Each of two cooling stages in a thermal shock tester sends partly condensed refrigerant from a plate exchanger to a small upright separator. Please design the connecting pipe. With two in each instrument, we need 240 a year.

Datum is the mouth of the exchanger's lower front port, a socket 6.1 mm in bore and 8 mm deep. The separator is a 35 mm tube with a 2.5 mm wall. Its 6.1 mm inlet hole faces the same way as the port, 39 mm towards the cabinet front, 61 mm higher and 10 mm further back. Let the pipe enter 8 mm, measured from the tube's outside.

Everything is later buried in foam. The box lid's inner face is 61 mm in front of the port, and at least 20 mm of foam must remain there. Temperatures fall as low as -110 °C. The cut-out is at 26 bar; proof is three times that. Once foamed, the joints can't be reached.

Joints that vanish into foam should be few and easy to braze, so this is one piece of 6 × 0.8 mm copper tube with a joint at each end and none between. Copper also stays tough at -110 °C.

The pipe is a U with two 90° bends. Its middle slopes directly from the port's height to the inlet's, so both bends share one plane. The bend radius is 12 mm, twice the diameter, and the work suits a CNC bender.

The middle's centre line stands 32 mm in front of the port. After the bend that leaves 20 mm of straight pipe outside the port and 30 mm outside the separator, room for the bender's clamp and the torch. The foam between pipe and lid is 61 - 32 - 3 = 26 mm thick.

At 78 bar the wall stress is 7.8 × 5.2 / (2 × 0.8) = 25 MPa, about an eighth of copper's tensile strength.

The part in CadQuery (millimetres):

```python
"""Separator inlet.

x runs to the cabinet's rear from the middle of the exchanger, y away from the box lid from the cabinet's middle, z up from the bench.
The mouth of the exchanger's port, the datum, is at (-21, 131.8, 90).
"""

import cadquery as cq

THIN = 1.2
SOCKET = 8
HOSE_Z = 90
LIQUID = (6, 4.4)
BOX_Y = (72, 208)
PLATES = (76, 206, 30)
PORT_X = 21
STUB = 15
SPACER = 30
PORT_Y = BOX_Y[1] - THIN - SPACER - PLATES[2] - STUB
PIPE_Y = PORT_Y - 32
STAGE = 120
SEPARATOR = (35, 30)
FEED = 50
SEPARATOR_Y, SEPARATOR_Z = PORT_Y + 27.5, HOSE_Z + 11


def pipe(size, *corners, radius=None):
    path = cq.Wire.makePolygon([cq.Vector(*p) for p in corners]).fillet(radius or 2 * size[0])
    start = cq.Vector(*corners[0])
    along = cq.Vector(*corners[1]) - start
    return (
        cq.Workplane(cq.Plane(origin=start, normal=along))
        .circle(size[0] / 2)
        .circle(size[1] / 2)
        .sweep(path)
    )


def jumper(size, y, start, end):
    """A pipe between two sockets that open toward -y; its middle lies in the plane y."""
    return pipe(size, start, (start[0], y, start[2]), (end[0], y, end[2]), end)


def separator_port(height):
    return (-STAGE / 2, SEPARATOR_Y + SOCKET - SEPARATOR[0] / 2, SEPARATOR_Z + height)


result = jumper(LIQUID, PIPE_Y, (-PORT_X, PORT_Y + SOCKET, HOSE_Z), end=separator_port(FEED))
```
